Design the sliding jaw of an air gripper; each gripper takes two, so 800 a year. The origin is where the drive axis meets the jaw's centre line, closed; the finger end faces -y, z is up.
- Channel 38 wide, 32 high, guiding from y -48 to 48. Opening travel: 12.5 mm toward -y.
- Finger face at y -53: four M8 on 23 x 15.5 mm (x, z), two 6 H7 on the centre line, 15.5 mm apart in z.
- The opposite jaw fills x < 0 from y -32 and the full width beyond y 33.
- A 45 degree drive bar, x 0.8 to 9.94 with 1 mm chamfers on its outer edges, rises toward +y. Its ramps are 34.94 mm apart along y, centred at z -6.5 on the axis; the bar ends at y ±25.
- A 12 mm rod below and a 4 mm pin above stand on the axis.
- Purge air enters from the wall at x 19, y 14, z 11.
- Loads: 1,014 N on a ramp closed, 1,156 N open; 750 N upward at the finger face. Dust.

A jaw pulled upward at its finger face needs a long guide. Behind a full-width head, an arm on one half of the channel runs to y 32. With the jaw open, 68 mm is still guided.

Ramps and guides wear in dust, so the jaw is milled from heat-treated 42CrMo4, induction hardened outside, ground and, except on the arm's inner face, nickel plated. The finger threads lie deeper than the hard skin of the guides.

A slanted slot, 10 mm deep, takes the drive bar with 0.06 mm of play along the travel. It leaves a back about 9 mm thick. Closed, the loaded ramp touches over some 8.5 x 8.1 mm, so 1,014 N gives 14.7 MPa. The slot's corners are cut back to clear the pin when closed and the rod when open.

A groove 4 mm wide and 1.2 mm deep runs from the purge port to the arm's tip. It stays over the port through the stroke.

The model, in CadQuery:

```python
"""Jaw. Its origin lies on the drive axis when it is closed; the finger face looks to -y."""

from math import radians, tan
import cadquery as cq


class Bore:
    """A tapped, reamed or ground blind hole: size and depth, its drill and drilled depth, its countersunk mouth."""

    def __init__(self, d, depth, drill, drilled, mouth, pitch=0):
        self.d, self.depth = d, depth
        self.drill, self.drilled = drill, drilled
        self.mouth, self.pitch = mouth, pitch


DRILL_POINT = 140
EDGE = 0.5  # margin for picking the slot's floor edges, which are rounded
ROOT_R = 0.5  # in the inside corners of hardened pieces
LENGTH = 100
BODY_H = 111.5
CHANNEL_W, CHANNEL_H = 38, 32
FLOOR_Z = BODY_H - CHANNEL_H
JAW_Z = BODY_H - CHANNEL_H / 2
GUIDE_PLAY, LIFT_PLAY = 0.1, 0.08  # across and upward; anodising and plating take 0.045 and 0.02 of them
JAW_W, JAW_H, JAW_EDGE = CHANNEL_W - GUIDE_PLAY, CHANNEL_H - LIFT_PLAY, 0.8
JAW_FACE = 53  # from the centre, closed; a finger up to 40 wide passes between the screws beside the channel's mouth
HEAD_BACK, ARM_TIP = 33, 32  # from the centre, closed
ARM_INNER = 0.02  # from the middle; the arms slide on each other, hard and unplated
FINGER_PITCH = (23, 15.5)
FINGER_THREAD = Bore(8, 13, 6.8, 16, 8.6, 1.25)  # ISO 261 M8
FINGER_DOWEL = Bore(6, 10, 5.8, 12, 7.2)  # H7 for ISO 8734 dowels
VENT_W, VENT_DEPTH = 4, 1.2  # groove for purge air and grease in the arm's back
SLOT_DEPTH, SLOT_SPAN = 10, 35  # the slanted slot in each arm; its span is along the travel
WEDGE_H = 19
WEDGE_Z = FLOOR_Z + WEDGE_H / 2  # middle of the drive bar, which stands on the channel's floor when closed
PIN_ROOM, ROD_ROOM, TOOTH_LAND = 3, 19, 1.5  # the slot's corners are cut back for centre pin and rod
PURGE_Y = 14
PURGE_Z = 106.5


def grid(across, along, centre=(0, 0)):
    """The four corners of a hole pattern."""
    return [(centre[0] + i * across / 2, centre[1] + j * along / 2) for i, j in ((-1, -1), (1, -1), (1, 1), (-1, 1))]


FINGER_SCREWS = grid(*FINGER_PITCH)
FINGER_DOWELS = [(0, side * FINGER_PITCH[1] / 2) for side in (-1, 1)]


def octagon(w, h, corner):
    """A rectangle with chamfered corners, anticlockwise."""
    x, y = w / 2, h / 2
    return [(-x + corner, -y), (x - corner, -y), (x, -y + corner), (x, y - corner),
            (x - corner, y), (-x + corner, y), (-x, y - corner), (-x, -y + corner)]


def point(d):
    """The height of a drill's point."""
    return d / 2 / tan(radians(DRILL_POINT / 2))


def slot_flanks():
    """The two flanks of the slanted slot in a jaw as (y, z), from the floor up: head side, tip side."""
    middle, half, z = JAW_Z - WEDGE_Z, SLOT_SPAN / 2, JAW_H / 2
    head, tip = middle - half, middle + half
    land = ARM_TIP - TOOTH_LAND
    return ([(head - z, -z), (-PIN_ROOM, -PIN_ROOM - head), (-PIN_ROOM, z)],
            [(ROD_ROOM, -z), (ROD_ROOM, ROD_ROOM - tip), (land, land - tip), (ARM_TIP, land - tip)])


def turned(profile):
    """A solid of revolution about z from its (radius, z) outline."""
    return cq.Workplane("XZ").polyline(profile).close().revolve(360, (0, 0, 0), (0, 1, 0))


def hole(bore):
    """The room of a blind hole, its mouth at the origin."""
    r, core, mouth = bore.d / 2, bore.drill / 2, bore.mouth / 2
    return turned([(0, 0), (mouth, 0), (r, r - mouth), (r, -bore.depth), (core, -bore.depth),
                   (core, -bore.drilled), (0, -bore.drilled - point(bore.drill))])


face = cq.Plane.named("XZ", (0, -JAW_FACE, 0))
thread, dowel = hole(FINGER_THREAD), hole(FINGER_DOWEL)
head_flank, tip_flank = slot_flanks()
jaw = (
    cq.Workplane(face)
    .polyline(octagon(JAW_W, JAW_H, JAW_EDGE)).close()
    .extrude(-(JAW_FACE + ARM_TIP))
    .faces("<Y").edges().chamfer(JAW_EDGE)
)
# Behind the head, half of the width is left to the other jaw's arm
jaw = jaw.cut(
    cq.Workplane("XY")
    .box(JAW_W, LENGTH, 2 * JAW_H)
    .edges("|Z").fillet(ROOT_R)
    .translate((ARM_INNER - JAW_W / 2, LENGTH / 2 - HEAD_BACK, 0))
)
# Slanted slot for the drive bar
jaw = jaw.cut(
    cq.Workplane("YZ")
    .polyline([*tip_flank, (ARM_TIP, JAW_H / 2), *reversed(head_flank)]).close()
    .extrude(SLOT_DEPTH)
)
jaw = (
    jaw.edges("#X")
    .filter(lambda edge: abs(edge.Center().x - SLOT_DEPTH) < 1e-4
            and abs(edge.Center().z) < JAW_H / 2 - EDGE
            and edge.Center().y < ARM_TIP - EDGE)
    .fillet(ROOT_R)
)
# Groove from the purge port to the arm's tip
jaw = jaw.cut(
    cq.Workplane("YZ")
    .workplane(offset=JAW_W / 2)
    .center(ARM_TIP, PURGE_Z - JAW_Z)
    .slot2D(2 * (ARM_TIP - PURGE_Y) + VENT_W, VENT_W)
    .extrude(-VENT_DEPTH)
)
jaw = jaw.cut(cq.Workplane(face).pushPoints(FINGER_SCREWS).eachpoint(thread, True))
jaw = jaw.cut(cq.Workplane(face).pushPoints(FINGER_DOWELS).eachpoint(dowel, True))

result = jaw
```
